- Gripping finger of a robot that lifts packages; two face each other.
- Datum: axis of the jaw's drive screw, where it passes through the sliding block that carries the finger.
- Block face: 56 mm wide, 18 mm above and below the datum. M5 threads at 21 mm to each side and 11 mm above and below.
- On that face sits the screw's nut: flange 20 mm wide, 17 mm above and below the datum, 7 mm thick. The finger must go on without removing it.
- Rubber pads: two, each 46 × 18 mm, glued on at 271 and 323 mm from the datum.
- Load at the pads: 300 N of grip plus 100 N of package weight, pushing the finger back against the block.
- The arm carries this mass at full stretch. Outdoors.
- 200 a year.

The finger is a flat lever, so I laser-cut it from 12.7 mm 6061-T6. An open slot 22 mm wide lets it slide over the nut's flange. It is 56 mm wide at the block, tapers to 50 mm at the tip, and ends at 335 mm, 3 mm past the outer pad.

Under load it tips over the block's edge and pulls on the screws. 400 N at 279 mm is 112 N m. The worst section is at the near pair of screws, where slot and counterbores leave two narrow legs. They carry about 80 N m at 177 MPa, against a yield of some 240. That is why the plate is so thick.

Four windows of 28 × 30 mm take out 109 g. At the first one, 400 N × 220 mm over 753 mm³ gives 117 MPa, so they do not set the limit.

The screw heads are sunk 5.7 mm, clear of the package.

The model, in CadQuery:

```python
"""Finger. The lead screw passes at the origin; the face at z = 0 lies on the jaw block."""

import cadquery as cq


def corners(x, y):
    return [(a, b) for a in (-x, x) for b in (-y, y)]


THICK_PLATE = 12.7
CLEAR = {3: 3.4, 4: 4.5, 5: 5.5, 6: 6.6, 8: 9, 10: 11}  # clearance holes
COUNTERBORE = {3: 5.8, 4: 7.5, 5: 9.5, 6: 11, 8: 15}
GRIPPER_W = 56
BLOCK_H = 36
FINGER_LENGTH = 335
FINGER_TIP_W = 50
FINGER_SCREWS = corners(21, 11)
FINGER_WINDOWS, FINGER_WINDOW = (85, 130, 175, 220), (28, 30)


root, tip, heel = GRIPPER_W / 2, FINGER_TIP_W / 2, -BLOCK_H / 2
side = [(11, 19), (11, heel), (root, heel), (root, FINGER_WINDOWS[-1]), (tip, FINGER_LENGTH)]

windows = (
    cq.Workplane("XY")
    .pushPoints([(0, y) for y in FINGER_WINDOWS])
    .rect(*FINGER_WINDOW)
    .extrude(THICK_PLATE)
    .edges("|Z")
    .fillet(7)
)

finger = (
    cq.Workplane("XY")
    .polyline(side + [(-x, y) for x, y in side[::-1]])
    .close()
    .extrude(THICK_PLATE)
    .edges("|Z and <Y")
    .fillet(2)
    .edges("|Z and >Y")
    .fillet(8)
    .edges("|Z")
    .edges(cq.selectors.BoxSelector((-12, 18, 0), (12, 20, THICK_PLATE)))
    .fillet(9)
    .cut(windows)
    .faces(">Z")
    .workplane(origin=(0, 0, THICK_PLATE))
    .pushPoints(FINGER_SCREWS)
    .cboreHole(CLEAR[5], COUNTERBORE[5], 5.7)
)

result = finger
```
